Each of a workbench's two steel cabinets needs a roof and two side walls. Datum: the middle of the cabinet's lower rear edge, y forward, z up.

- Stands at z = 0 on two rails, which reach from y = -2.5 to 27.5 and from 557.5 to 587.5 and have corners rounded to 3 mm. Two cabinets share the 1010 mm between the bench's legs.
- Encloses a floor pan 498 mm wide that ends at y = 585.
- Encloses a back panel 498 mm wide and 454 mm high, whose side and top flanges run from y = 0 to 15. Their bends have an outside radius of 2 mm.
- Uprights for the drawer slides bear on the inner faces at x = ±249 and bring in up to 610 N a side.
- The roof is an open shelf for light tools, so no joint or edge may stand up.
- Dry rooms.
- 2,000 a year.

One sheet folded into a U gives roof and sides without a joint on the open shelf. It is 1 mm DC01, laser-cut, with two bends on a press brake, and is powder coated after welding.

The outside is 500 mm wide and 455 mm high, which puts the inner faces on the floor, the back and the uprights. Two such cabinets leave 10 mm of the 1010 mm for fitting between the legs. The sides are shorter than the roof is wide, so the first side folded stays clear when the second is bent.

The sheet is 583 mm deep. It ends flush with the floor in front and 2 mm short of the back's outer face, where the back's bends end. This leaves a 13 mm lap on the back's flanges for spot welds. The load is small for the sheet: even if all 610 N stood on the 24 mm of edge that touches the front rail between its rounded corners, it would be 25 MPa.

The part in CadQuery (millimetres):

```python
"""Shell, drawn upside down, with its front edge on y = 0."""

import cadquery as cq

BOX_W = 500
BOX_D = 585
BOX_H = 455
THIN = 1

# roof on z = 0, sides up
shell = (
    cq.Workplane("XZ")
    .box(BOX_W, BOX_H, BOX_D - 2 * THIN, centered=(True, False, False))
    .edges("|Y and <Z")
    .fillet(2 * THIN)
)
inside = (
    cq.Workplane("XZ", origin=(0, 0, THIN))
    .box(BOX_W - 2 * THIN, BOX_H, BOX_D - 2 * THIN, centered=(True, False, False))
    .edges("|Y and <Z")
    .fillet(THIN)
)

result = shell.cut(inside)
```
